When a stamping tool is stored closed, its upper half should rest clear of the sprung parts below, which, guide cages apart, it begins to press down 17.5 mm before it is fully shut. Six loose spacers do this, 24 a year, each on a round stop of 70 mm diameter that has a 26 mm hole in its top, free to a depth of 19 mm; taking the upper half at the crane's limit of 5 t, each carries 8.2 kN. The setter lifts them off by hand before every run and must not overlook one, and beside two of the stops a guide rail stands 45 mm from the axis.

The cap's thickness sets how far the tool stays open. At 25 mm the upper half stands 7.5 mm clear of the first sprung part, so no spring but those of the guide cages is compressed beyond its fitted length in storage.

A spigot of 25.5 mm diameter drops into the stop's hole with 0.25 mm a side and keeps the cap from sliding off when the tool is moved. It is 15 mm long in a 19 mm hole, so the load passes through the flat faces and never through the spigot.

The head is 78 mm across. It overhangs the stop by 4 mm all round, which gives fingers an edge to lift, and still clears the rail by about 6 mm. The cap weighs about 1 kg.

It is turned in one piece from C45. The pressure is only 8,200 N / 3,100 mm² = 2.6 MPa. Red paint shows a cap that was left on.

The part in OpenSCAD (millimetres):

```openscad
// Storage cap.

$fn = 96;

cap_d = 78;
cap_h = 25;
spigot_d = 25.5;
spigot_l = 15;
spigot_edge = 1;
cap_edge = 2;

// A piece revolved about z from the corners [diameter, z] of its section.
module turned(profile) {
    rotate_extrude()
        polygon([for (p = profile) [p[0] / 2, p[1]]]);
}

// The corners of one diameter, chamfered at both ends.
function barrel(d, z0, z1, edge = 1) = [
    [d - 2 * edge, z0],
    [d, z0 + edge],
    [d, z1 - edge],
    [d - 2 * edge, z1]
];

turned(concat(
    [
        [0, -spigot_l],
        [spigot_d - 2 * spigot_edge, -spigot_l],
        [spigot_d, -spigot_l + spigot_edge],
        [spigot_d, 0]
    ],
    barrel(cap_d, 0, cap_h, cap_edge),
    [[0, cap_h]]
));
```
